Below the sliding carriage of a pick-and-place head, a tube that doesn't turn has to support the lower bearing of an 8 mm tool shaft spinning at up to 2,000 rpm. Depths count down from the carriage's underside, which has a 13 mm bore, 50 mm deep: the bearing, 11 mm outside and 3 wide, lies at 47 to 50 mm, pressed on the shaft, and must be free to slide in the tube; under it a coil spring of 10.7 mm diameter, 7.5 mm long when fitted, pushes it up with 17 N; and the shaft's spanner flats begin at 66 mm. Bearing and spring go in from above, the tube slides through a 14.8 mm hole in an IP40 case, and the yearly need is 600.

I turn it from 7075: light, since it moves with the carriage, and strong enough for thin walls. The outside is 14 mm, leaving 0.4 mm all round in the case's hole. A 12.96 mm spigot, 20 mm long, is bonded into the carriage up to a shoulder, which sets the depth.

Inside, the bore is 11.2 mm for most of its length, so the bearing drops freely and meets its reamed 11 mm seat only near the end. That seat is 12.8 mm long for a 3 mm bearing, which lets it float over its spring. The spring rests on a lip 1 mm thick at 57.5 mm, and the tube ends at 58.5, clear of the flats. The lip's opening is 8.6 mm: 0.3 mm round the shaft keeps out anything of 1 mm or more, as IP40 asks, without touching; fine dust can pass. Spigot and bearing seat are cut in one chucking, so they share an axis.

The model, in FreeCAD:

```python
"""Quill. It slides with the carriage. The lower bearing floats in its reamed end, over the preload spring on its lip.

z counts up from the bottom of the case, with the carriage at the top of its stroke. The carriage's underside, from which the brief counts down, lies at z = 41.
"""

import FreeCAD as App
import Part
from FreeCAD import Vector

LEAD = 0.3  # lead-in chamfers
BOND = 0.04  # play in a bonded seat
SILL_Z = 6
TRAVEL = 32  # 30 mm of stroke and 1 mm to each bumper
OVERRUN = 3  # what a bumper gives before metal meets metal
PLATE_Z = (SILL_Z + TRAVEL + OVERRUN, 110)
SPIGOT_D, SPIGOT_L = 13, 20
QUILL_D, QUILL_Z = 14, -17.5
LOWER = (7, 11, 3)
QUILL_BORE, QUILL_LIP, QUILL_MOUTH, QUILL_SEAT_Z = 11.2, 1, 8.6, -3
PRELOAD_D = 10.7


def section(steps):
    """The half section of a round piece, from (diameter, z) corners."""
    corners = [Vector(d / 2, 0, z) for d, z in steps]
    return Part.Face(Part.makePolygon(corners + corners[:1]))


QUILL_OUTSIDE = [(QUILL_D - 2 * LEAD, QUILL_Z), (QUILL_D, QUILL_Z + LEAD), (QUILL_D, PLATE_Z[0]), (SPIGOT_D - BOND, PLATE_Z[0]),
                 (SPIGOT_D - BOND, PLATE_Z[0] + SPIGOT_L - LEAD), (SPIGOT_D - BOND - 2 * LEAD, PLATE_Z[0] + SPIGOT_L)]
QUILL_TOP, LIP_Z = PLATE_Z[0] + SPIGOT_L, QUILL_Z + QUILL_LIP
QUILL_INSIDE = [(QUILL_BORE + 2 * LEAD, QUILL_TOP), (QUILL_BORE, QUILL_TOP - LEAD), (QUILL_BORE, QUILL_SEAT_Z), (LOWER[1], QUILL_SEAT_Z - 0.1), (LOWER[1], LIP_Z + 0.6),
                (PRELOAD_D + 0.1, LIP_Z + 0.6), (PRELOAD_D + 0.1, LIP_Z), (QUILL_MOUTH, LIP_Z), (QUILL_MOUTH, QUILL_Z)]

quill = section([*QUILL_OUTSIDE, *QUILL_INSIDE]).revolve(Vector(0, 0, 0), Vector(0, 0, 1), 360)

result = quill
Part.show(result)
```
